When a telescopic boom is drawn right in, this part on its inner box must meet the outer box and end the travel. The datum is the inner box's top face and the rear face of its front flange, which rises 76 mm above that top face.

The outer box's top plate is 12 mm thick, and its underside runs 15.5 mm above the inner box's top face. Its front edge has to come to rest 310 mm behind the flange. A nylon sliding pad lies in the gap under the plate and ends 2 mm behind that edge. The cylinder that draws the boom in is fully closed at the same point. The cylinder pulls with up to 72 kN. The boom is a painted weldment that works in mud, and 30 of these parts are needed a year.

The pull has to pass from the plate's edge into the inner box. A short block would leave its welds to carry all 72 kN. I run a bar the whole 310 mm to the flange instead, so that it pushes straight against it: 72,000 / (26 × 20) = 138 MPa.

It is laser cut from 20 mm S355 and welded along the box's top, which also keeps it from buckling. The plate meets only the bar's upper part, so the pull runs 7.75 mm above the bar's middle. Held only at its ends, the bar would bend: 72,000 × 7.75 / (20 × 26² / 6) = 248 MPa more, 386 MPa in all, which is past yield. So both long sides are welded over their full length, to make bar and box one section. The rear end gets no weld, since a bead there would strike the sliding pad.

The height is 26 mm. That overlaps the outer plate's edge by 10.5 mm and stays 1.5 mm below its top. The contact is 10.5 × 20 = 210 mm², so a full pull gives 343 MPa, about the yield of this steel. The edges may set slightly at first. I accept that for a plain rectangular bar; a wider one would lower the pressure.

A cylinder that is fully closed at 310 mm gives the bar no lead: a boom or cylinder that is a millimetre out can let the piston bottom first, with the bar still clear of the plate. A longer bar would stop the plate's edge short of its place. So I ask the cylinder's designer for 5 mm of spare stroke at the closed end: 715 mm between its pins when closed instead of 720, and a stroke of 485 mm instead of 480, so that it still reaches as far out. The bar stays 310 mm long, and with that cylinder it meets the plate 5 mm before the piston bottoms. Until the cylinder is changed, the bar has no lead.

CAD program (build123d, mm):

```python
"""Stop bar. The origin is at its rear end, which meets the outer box: x runs forward to the flange at 310, y up from the inner box's top face, z across the bar."""

from build123d import *

PLATE_20 = 20
MOUTH = 1000
SLIDER_IN = 15
SLIDER_LENGTH = 1295
STOP_X, STOP_HEIGHT = MOUTH - SLIDER_IN, 26


def outline(*corners):
    """A plate's outline through corners (x, y) or (x, y, radius)."""
    points = [c[:2] for c in corners]
    turning = sum(a[0] * b[1] - b[0] * a[1] for a, b in zip(points, points[1:] + points[:1]))
    with BuildSketch() as shape:
        Polygon(*(points if turning > 0 else points[::-1]), align=None)
        for x, y, *radius in corners:
            if radius:
                fillet(shape.vertices().sort_by_distance((x, y, 0))[0], radius[0])
    return shape.sketch


def rectangle(x0, x1, y0, y1):
    return outline((x0, y0), (x1, y0), (x1, y1), (x0, y1))


shape = rectangle(0, SLIDER_LENGTH - STOP_X, 0, STOP_HEIGHT)
thickness = PLATE_20
holes = ()

with BuildPart() as part:
    extrude(shape, amount=thickness)
    for x, y, diameter in holes:
        with Locations((x, y)):
            Hole(diameter / 2)

result = part.part
```
